A motor winds wire on a spool and must be stopped after 1,020 degrees of travel, whatever its control does. This part, on a second shaft, is what the spool runs against.

- The second shaft lies 22 mm from the spool's axis and is geared to it, 24 teeth on the spool to 20.
- A hardened pin, 2 mm thick, stands on the spool's gear at a radius of 8.6 mm. It overlaps this part's plane by 2 mm.
- The part sits on a 10 mm hub of the second shaft's gear. A 2 mm dowel at a radius of 6.5 mm fixes its angle.
- The spool next to it is 15 mm across.
- At a stop the spool is driven with up to 0.7 N m, and it arrives with a blow.
- 20 pieces a year.

The spool makes almost three turns, so a plain stop won't do. The gears help: each time the pin comes round, the second shaft has gained 72 degrees. A disc with one relief lets the pin pass twice, 36 degrees either side of the relief's middle. The next time the pin meets the full rim.

The rim's radius is 14.2 mm, which clears the spool by 0.3 mm. In the relief it is 12 mm, 0.4 mm clear of the pin. The relief spans 140 degrees: wide enough for both passes, and short of the third.

The pin pushes on the rim toward the disc's centre, with a lever of 6.3 mm on the spool: 0.7 / 0.0063 = 111 N. The disc is therefore hard spring steel, 2 mm thick, laser cut and tumbled. Its keyway points to the middle of the relief and so times the gears.

The part in build123d (millimetres):

```python
"""Stop disc."""

import math
from build123d import *

SPOOL_TEETH = 24
FEEDER_TEETH = 20
FEEDER_HUB_D = 10
STOP_PASSES = {"Flexor": 3, "Extensor": 2}  # 1380 and 1020 degrees from stop to stop: 127 and 94 of wire
STOP_PIN_D = 2
DISC_T = 2
DISC_R = 14.2
RELIEF_R = 12
RELIEF_ARC = {d: passes * 360 * (SPOOL_TEETH - FEEDER_TEETH) / FEEDER_TEETH - 4 for d, passes in STOP_PASSES.items()}  # the disc gains 72 degrees from pass to pass
DISC_BORE = FEEDER_HUB_D + 0.1
KEY_R = 6.5
KEY_WIDTH = STOP_PIN_D + 0.1


def toward(degrees):
    return Vector(math.cos(math.radians(degrees)), math.sin(math.radians(degrees)))


arc = RELIEF_ARC["Extensor"]

with BuildPart() as disc:
    with BuildSketch():
        Circle(DISC_R)
        Polygon((0, 0), *[tuple(toward(k * arc / 4) * 2 * DISC_R)[:2] for k in range(-2, 3)], align=None, mode=Mode.SUBTRACT)
        Circle(RELIEF_R)
        Circle(DISC_BORE / 2, mode=Mode.SUBTRACT)
        with Locations((KEY_R / 2 + 0.1, 0)):
            SlotCenterToCenter(KEY_R + 0.2, KEY_WIDTH, mode=Mode.SUBTRACT)
    extrude(amount=DISC_T)

result = disc.part
```
